When a clamping plate is opened, its rear wedge must come to rest against something removable; that is this part's job. The wedge's flat back, 27.6 mm wide with a 10 mm threaded hole, stops 4.6 mm in front of the housing's end wall. The space between them is 28 mm wide with 3.5 mm corner radii and 17.7 mm high, measured from the cover that closes it below. That cover is 3.6 mm thick and has a slot of 10.4 × 5 mm on the centre line. With the part taken out, the drive must be able to slide back at least 4.2 mm. A hard pull on the key presses the wedge against it with about 21 kN. It sits in grease, and 1,000 are needed a year.

This is a plain spacer in compression, so structural steel S355 is enough. The wedge bears on about 250 mm² round its thread, and 21 kN gives some 84 MPa.

The profile is laser-cut from plate, and both faces are ground to 4.6 mm. That thickness sets where the wedge stops, and it also gives the drive its 4.2 mm of withdrawal once the block is out.

The width of 20 mm fits between the rounded corners of the space, where 21 mm is flat, so the block lies flat on the end wall. It is 17 mm high, which leaves 0.7 mm to the roof. A tenon 10 mm wide and 3 mm long stands in the cover's slot and keeps the block in place without a screw. It ends 0.6 mm inside the cover's outer face.

The part in OpenSCAD (millimetres):

```openscad
// Stop block.

$fn = 96;

block_w = 20;
block_t = 4.6;
block_h = 17;
tenon_w = 10;
tenon_h = 3;

// Origin between its shoulders; the tenon stands in the cover
module block() {
    linear_extrude(block_t)
        polygon([
            [-block_w / 2, 0],
            [-tenon_w / 2, 0],
            [-tenon_w / 2, -tenon_h],
            [tenon_w / 2, -tenon_h],
            [tenon_w / 2, 0],
            [block_w / 2, 0],
            [block_w / 2, block_h],
            [-block_w / 2, block_h]
        ]);
}

block();
```
